This shell joins a servo's 30 x 60 mm gear cover and electronics cup, screwed on at x ±12, y ±27 and, for the cover, y 6. From the deck's top and the plan's centre, output end +y, it locates a 14 x 3.5 mm bearing flush at y 15, over a 13 mm potentiometer, face at -5, with a 2 mm wide key on its -y rim and ears at -7.3 for screws at x ±9.3; a 2.97 mm pin in a 6.08 x 3.6 mm bush at y -1.2; a second pin at y -15.2, from 3.6 up, inside a spinning 11.5 mm bell; and at y -14.4 a 24.2 mm motor, face at -4.5, with a 6.2 mm boss, M2 holes at x ±8, a spare 2.2 mm hole 6 mm off centre and a 5.3 mm pinion reaching 2.1. A 22.3 mm wheel circles the first pin at 0.3 to 1.8; the cup's seam lies at -15.4 and a loose board's top at -35.5. The lead leaves through the +y wall at x 0, in a grommet that takes a 6.6 x 3.6 mm notch, from -15 to -11.4. The bearing brings 225 N; 30,000 yearly.

Everything here hangs from one deck, so one moulding should hold all the axes; at 30,000 a year a tool in PA6-GF30 pays, and the glass keeps the centres stiff.

The hard spot is the second pin, 0.8 mm from the motor's axis and above its pinion. A hollow tower bridges the pinion: 9.6 mm across at its foot, 7 at its neck, with a blind seat 3.5 mm deep for the pin. One side is scooped out so that the 22.3 mm wheel can reach the pinion.

The deck is 2.2 mm thick. The bearing's seat is 0.06 under size and holds its outer ring by a press. Below, a 24.6 mm bay takes the motor, and a 1.8 mm peg in its spare hole stops it going in reversed. Two long legs reach down and hold the board. Lands 0.8 mm high at both seams set the gap for a seal, and lips on them pilot the other shells.

The model, in CadQuery:

```python
"""Middle case. z = 0 is the closed servo's underside, 39.9 mm below the deck's top; x and y start at the plan's centre."""

from math import radians, tan
import cadquery as cq

LENGTH = 60
WIDTH = 30
CORNER_R = 3
DRAFT = 0.5
LEAD_IN = 0.3
WALL = 1.6
DECK_T = 2.2
INSIDE_R = 0.6
LOWER_SEAM, UPPER_SEAM, SEAM_GAP = 24.5, 39.5, 0.8
BOTTOM_RIM, MIDDLE_FOOT = LOWER_SEAM - SEAM_GAP / 2, LOWER_SEAM + SEAM_GAP / 2
MIDDLE_TOP, DECK = UPPER_SEAM - SEAM_GAP / 2, UPPER_SEAM + SEAM_GAP / 2
UNDER_DECK = DECK - DECK_T
LIP_PLAY, LIP_T, LIP_H, LIP_LEAD = 0.1, 1.1, 1.2, 5  # lips pilot cover and bottom case
LIP_INSET = WALL + LIP_PLAY
OUTPUT_Y = 15
# Gears: module, teeth, shift
MOTOR_PINION, FIRST_WHEEL = (0.3, 15, 0.3), (0.3, 73, -0.3)
SECOND_PINION, THIRD_WHEEL = (0.5, 12, 0.4), (0.5, 44, -0.4)
THIRD_PINION, OUTPUT_GEAR = (0.6, 13, 0.4), (0.6, 41, -0.4)


def centres(pinion, wheel):
    return pinion[0] * (pinion[1] + wheel[1]) / 2


MIDDLE_Y = OUTPUT_Y - centres(THIRD_PINION, OUTPUT_GEAR)
FAR_Y = MIDDLE_Y - centres(SECOND_PINION, THIRD_WHEEL)
MOTOR_Y = MIDDLE_Y - centres(MOTOR_PINION, FIRST_WHEEL)
OUTPUT, MIDDLE, FAR, MOTOR = [(0, y) for y in (OUTPUT_Y, MIDDLE_Y, FAR_Y, MOTOR_Y)]
BUSH_BOSS_D = 9
WEB_T = 1.2
SCREW_X, SCREW_END_Y, SCREW_MID_Y = 12, 27, 6
BACK_SCREWS, MID_SCREWS, SLOPE_SCREWS = [[(-SCREW_X, y), (SCREW_X, y)] for y in (SCREW_END_Y, SCREW_MID_Y, -SCREW_END_Y)]
CORNER_SCREWS = BACK_SCREWS + SLOPE_SCREWS
CLEAR_D, PILOT_D, PILOT_DEPTH = 2.2, 1.65, 8.5
POT_SCREW_L = 6
PILLAR_R, SLIM_PILLAR_R, COLLAR_R = 2.6, 2.15, 3.2
# MR148; the case's shoulder bears on the outer ring only
LOWER_BEARING_D, LOWER_BEARING_WIDTH, SHOULDER_HOLE_D = 14, 3.5, 12.4
BEARING_PRESS = 0.06
LOWER_BEARING_Z = DECK - LOWER_BEARING_WIDTH
BORE_D = 3
PIN_PLAY = 0.03
PIN_D = BORE_D - PIN_PLAY
BUSH_SEAT_D = 6
BUSH_L = 3.6
BUSH_PROUD = 0.1
LOWER_BUSH_Z = DECK + BUSH_PROUD - BUSH_L
TOWER_D, TOWER_STEP, TOWER_NECK_D, TOWER_TOP, TOWER_CLEAR = 9.6, 44.5, 7, 47, 0.3
FAR_PIN_Z, FAR_PIN_PRESS, PINION_ROOM_TOP = 43.5, 0.02, 42.4  # a light press; a blind seat here and one in the gear cover trap each pin
FAR_SEAT_D = PIN_D - FAR_PIN_PRESS
MOTOR_FACE = 35.4
MOTOR_PILOT_D = 6.3
MOTOR_SCREW_X = 8
MOTOR_PAD_D = 5
BULKHEAD_T, BULKHEAD_Z, MOTOR_BAY_D = 1.4, 28, 24.6  # the bay takes cans up to 24.4 x 30.8
PEG_Y = -6
PEG_D = 1.8
PEG_L = 1.2
POT_D = 13
POT_FACE = 34.9
POT_POCKET_D = 13.2
POT_BOSS_Z = 32.6
POT_SCREW_X = 9.3
POT_KEY, POT_KEY_PLAY = (2, 2), 0.15  # a key on its rim lets it into its pocket one way only
MOTOR_SCREWS = [(x, MOTOR_Y) for x in (-MOTOR_SCREW_X, MOTOR_SCREW_X)]
POT_SCREWS = [(x, OUTPUT_Y) for x in (-POT_SCREW_X, POT_SCREW_X)]
BOARD_T = 1
BOARD_Z = 3.4
BOARD_TOP = BOARD_Z + BOARD_T
LEG_X, LEG_SIZE, LEG_ROOT = 11.7, (2.8, 2.2), 30  # two legs hold the board's middle down while its corners lie on ledges
GROMMET_W = 6.6
GROMMET_H = 3.6


def level(z):
    return cq.Workplane("XY", origin=(0, 0, z))


def drafted(height):
    """How far a wall leans in over that height."""
    return height * tan(radians(DRAFT))


def rounded(width, length, r):
    return cq.Sketch().rect(width, length).vertices().fillet(r)


def outline(z, inset=0):
    """The plan of the case."""
    return level(z).placeSketch(rounded(WIDTH - 2 * inset, LENGTH - 2 * inset, max(CORNER_R - inset, 1)))


def discs(z, d, *places):
    return level(z).pushPoints(places).circle(d / 2)


def corner_pillars(z, r):
    """Screw bosses of radius r, each run out into its corner."""
    places = [(x + (r if x > 0 else -r), y + (r if y > 0 else -r)) for x, y in CORNER_SCREWS]
    return level(z).pushPoints(places).placeSketch(rounded(4 * r, 4 * r, r))


def side_pillars(z, r, places):
    """Screw bosses of radius r, each run out into its side wall."""
    return level(z).pushPoints([(x + (r if x > 0 else -r), y) for x, y in places]).slot2D(4 * r, 2 * r)


def lips(z, height):
    """The locating lip, broken where the other shell's corner pillars stand."""
    return (
        outline(z, LIP_INSET).extrude(height, taper=LIP_LEAD)
        .cut(outline(z, LIP_INSET + LIP_T).extrude(height, taper=-LIP_LEAD))
        .cut(corner_pillars(z, COLLAR_R + LEAD_IN).extrude(height, taper=-LIP_LEAD))
    )


def tip_d(gear):
    module, teeth, shift = gear
    return module * (teeth + 2 + 2 * shift)


def pot_key(z, play=0):
    """The key on the potentiometer's rim, or with play its notch."""
    return level(z).center(0, OUTPUT_Y - POT_D / 2).rect(*[side + 2 * play for side in POT_KEY])


def legs(z):
    return level(z).pushPoints([(-LEG_X, SCREW_MID_Y), (LEG_X, SCREW_MID_Y)]).rect(*LEG_SIZE)


def middle_room():
    """The hollow under the deck, with its seats, pilot holes and the lead's notch."""
    foot = BOTTOM_RIM - LIP_H
    room = (
        outline(BOTTOM_RIM, LIP_INSET + LIP_T).extrude(UNDER_DECK - BOTTOM_RIM, taper=DRAFT)
        .faces(">Z").edges().fillet(INSIDE_R)
        .cut(corner_pillars(UNDER_DECK, PILLAR_R).extrude(BOTTOM_RIM - UNDER_DECK, taper=DRAFT))
        .cut(side_pillars(UNDER_DECK, SLIM_PILLAR_R, MID_SCREWS).extrude(LEG_ROOT - UNDER_DECK, taper=DRAFT))
        .cut(legs(LEG_ROOT).extrude(BOTTOM_RIM - LEG_ROOT, taper=DRAFT))
    )
    # The motor's bay, its seat with the peg, the boss of the middle bush, and a bulkhead beside the can
    room = room.union(discs(MOTOR_FACE, MOTOR_BAY_D, MOTOR).extrude(foot - MOTOR_FACE, taper=-DRAFT))
    peg = (0, MOTOR_Y + PEG_Y)
    for seat in (
        discs(UNDER_DECK, TOWER_D, MOTOR),
        level(UNDER_DECK).center(*MOTOR).rect(WIDTH, WEB_T + 1),
        discs(UNDER_DECK, MOTOR_PAD_D, *MOTOR_SCREWS),
        discs(UNDER_DECK, 2 * PEG_D, peg),
        discs(UNDER_DECK, BUSH_BOSS_D, MIDDLE),
    ):
        room = room.cut(seat.extrude(MOTOR_FACE - UNDER_DECK, taper=DRAFT))
    bulkhead = level(UNDER_DECK).center(0, MOTOR_Y + MOTOR_BAY_D / 2 + BULKHEAD_T / 2).rect(WIDTH, BULKHEAD_T)
    room = (
        room.cut(discs(MOTOR_FACE, PEG_D, peg).extrude(-PEG_L, taper=LIP_LEAD))
        .cut(bulkhead.extrude(BULKHEAD_Z - UNDER_DECK, taper=DRAFT))
        .union(discs(MOTOR_FACE, MOTOR_PILOT_D, MOTOR).extrude(PINION_ROOM_TOP - MOTOR_FACE))
        .union(discs(MOTOR_FACE, MOTOR_PILOT_D + 2 * LEAD_IN, MOTOR).extrude(LEAD_IN, taper=45))
    )
    # Bearing ring, with the potentiometer's pocket and screw bosses under it
    notch = level(foot).center(0, LENGTH / 2 - WALL).rect(GROMMET_W, 2 * CORNER_R)
    return (
        room.cut(discs(UNDER_DECK, LOWER_BEARING_D + 2 * DECK_T, OUTPUT).extrude(POT_BOSS_Z - UNDER_DECK, taper=DRAFT))
        .cut(side_pillars(UNDER_DECK, SLIM_PILLAR_R, POT_SCREWS).extrude(POT_BOSS_Z - UNDER_DECK, taper=DRAFT))
        .union(discs(POT_BOSS_Z, POT_POCKET_D, OUTPUT).extrude(POT_FACE - POT_BOSS_Z))
        .union(discs(POT_BOSS_Z, POT_POCKET_D + 2 * LEAD_IN, OUTPUT).extrude(LEAD_IN, taper=45))
        .union(pot_key(POT_BOSS_Z, POT_KEY_PLAY).extrude(POT_FACE - POT_BOSS_Z, taper=DRAFT))
        .union(discs(POT_BOSS_Z, PILOT_D, *POT_SCREWS).extrude(POT_SCREW_L, taper=DRAFT))
        .union(discs(BOTTOM_RIM, PILOT_D, *CORNER_SCREWS).extrude(DECK - PILOT_DEPTH - BOTTOM_RIM, taper=DRAFT))
        .union(notch.extrude(MIDDLE_FOOT + GROMMET_H - foot, taper=DRAFT))
    )


def tower():
    """Carries the far pin over the motor pinion; one side is scooped out for the first wheel."""
    scoop_d = tip_d(FIRST_WHEEL) + 2 * (TOWER_CLEAR + drafted(TOWER_TOP - DECK))
    return (
        discs(DECK, TOWER_D, MOTOR).extrude(TOWER_STEP - DECK, taper=DRAFT)
        .union(discs(TOWER_STEP, TOWER_NECK_D, FAR).extrude(TOWER_TOP - TOWER_STEP, taper=DRAFT))
        .cut(discs(TOWER_TOP, scoop_d, MIDDLE).extrude(DECK - TOWER_TOP, taper=DRAFT))
        .cut(discs(FAR_PIN_Z, FAR_SEAT_D, FAR).extrude(TOWER_TOP - FAR_PIN_Z))
        .cut(discs(TOWER_TOP, FAR_SEAT_D + 2 * LEAD_IN, FAR).extrude(-LEAD_IN, taper=45))
    )


case = outline(MIDDLE_FOOT).extrude(MIDDLE_TOP - MIDDLE_FOOT, taper=DRAFT)
# Lands inside the gaskets take the screws' force and fix the seams' gap
case = case.union(outline(MIDDLE_TOP, LIP_INSET).extrude(SEAM_GAP))
case = case.union(outline(MIDDLE_FOOT, LIP_INSET).extrude(-SEAM_GAP))
mid_gaps = side_pillars(DECK, COLLAR_R + LEAD_IN, MID_SCREWS).extrude(LIP_H, taper=-LIP_LEAD)
case = (
    case.union(lips(DECK, LIP_H).cut(mid_gaps))
    .union(lips(BOTTOM_RIM, -LIP_H))
    .union(tower())
    .cut(middle_room())
    .union(legs(LEG_ROOT).extrude(BOARD_TOP - LEG_ROOT, taper=DRAFT))
)
for place, d, floor in ((OUTPUT, LOWER_BEARING_D - BEARING_PRESS, LOWER_BEARING_Z), (MIDDLE, BUSH_SEAT_D, LOWER_BUSH_Z)):
    case = case.cut(discs(floor, d, place).extrude(DECK - floor))
    case = case.cut(discs(DECK, d + 2 * LEAD_IN, place).extrude(-LEAD_IN, taper=45))
case = (
    case.cut(discs(LOWER_BEARING_Z, SHOULDER_HOLE_D, OUTPUT).extrude(POT_FACE - LOWER_BEARING_Z, taper=DRAFT))
    .cut(discs(DECK, PILOT_D, *CORNER_SCREWS, *MID_SCREWS).extrude(-PILOT_DEPTH, taper=DRAFT))
    .cut(discs(DECK, CLEAR_D, *MOTOR_SCREWS).extrude(MOTOR_FACE - DECK))
)

result = case
```
